- Holds one varistor disc in the bore of a surge arrester and leads its heat (0.25 W standing, more after a surge) to the porcelain wall.
- Disc: 75 across, 20 thick. Two are stacked face to face, each in its own part, with an aluminium plate of 75 × 6 on the outer end. The plate has no other centring.
- Bore: 114, but fired porcelain strays by 3%.
- A silicone ball, 20 across, is pushed in along the bore afterwards. It wedges the part against the opposite wall and must stay at mid-height.
- Fault gas needs at least 2,000 mm² past the disc, in the smallest bore too.
- 4,000 a year; insulating, and durable when warm.

Heat wants contact with the wall and gas wants an open channel, so the collar is lopsided. Its back, 82 wide, fills the space to the bore. Its front is only a thin band round the disc. With the collar stretched over the disc and the ball in place, about 2,800 mm² stays open, and about 2,200 in the smallest bore.

Alumina-filled silicone conducts heat and stretches. The hole is moulded 2 mm under the disc's diameter, so it grips. At 23 high it starts 1 mm from the joint between the discs and reaches 4 mm over the aluminium plate, which centres that too.

The back is curved to a 54 mm radius, a little tighter than even a small bore, and stands 0.4 proud so the ball presses it flat. A 22 mm wide block on the front carries an upright groove that guides the ball in. A dimple 1 mm deep at mid-height keeps it there. The compression mould parts through that dimple, and the soft silicone slips off its 1 mm undercut.

The part in CadQuery (millimetres):

```python
"""Heat collar. Its back lies on the bore; its thin front leaves the gas channel, and has a chute for the ball."""

import math

import cadquery as cq

BORE_R = 57
DISC_D = 75
COLLAR_R = 54
COLLAR_W = 82
COLLAR_H = 23
COLLAR_STRETCH, COLLAR_SQUEEZE = 1, 0.4  # over the disc, and against the bore
CHUTE_W, CHUTE_X, DIMPLE = 22, 44, 1  # the ball's way in, and its seat
BALL_D, BALL_X = 20, 49.5  # drawn unsqueezed; still wedges in a bore fired 3% large

back_x = COLLAR_R - BORE_R - COLLAR_SQUEEZE  # centre of the back's arc
corner_x = back_x - math.sqrt(COLLAR_R**2 - (COLLAR_W / 2) ** 2)

collar = (
    cq.Workplane("XY")
    .moveTo(0, -COLLAR_W / 2)
    .threePointArc((COLLAR_W / 2, 0), (0, COLLAR_W / 2))
    .lineTo(corner_x, COLLAR_W / 2)
    .threePointArc((back_x - COLLAR_R, 0), (corner_x, -COLLAR_W / 2))
    .close()
    .extrude(COLLAR_H / 2, both=True)
)
chute = cq.Workplane("XY").box(CHUTE_X, CHUTE_W, COLLAR_H, centered=(False, True, True))
dimple = (
    cq.Workplane("XY")
    .center(BALL_X + DIMPLE, 0)
    .circle(BALL_D / 2)
    .extrude(COLLAR_H, both=True)
)
disc = cq.Workplane("XY").circle(DISC_D / 2 - COLLAR_STRETCH).extrude(COLLAR_H, both=True)
ball = cq.Workplane("XY").sphere(BALL_D / 2).translate((BALL_X, 0, 0))

result = collar.union(chute).cut(dimple).cut(disc).cut(ball)
```
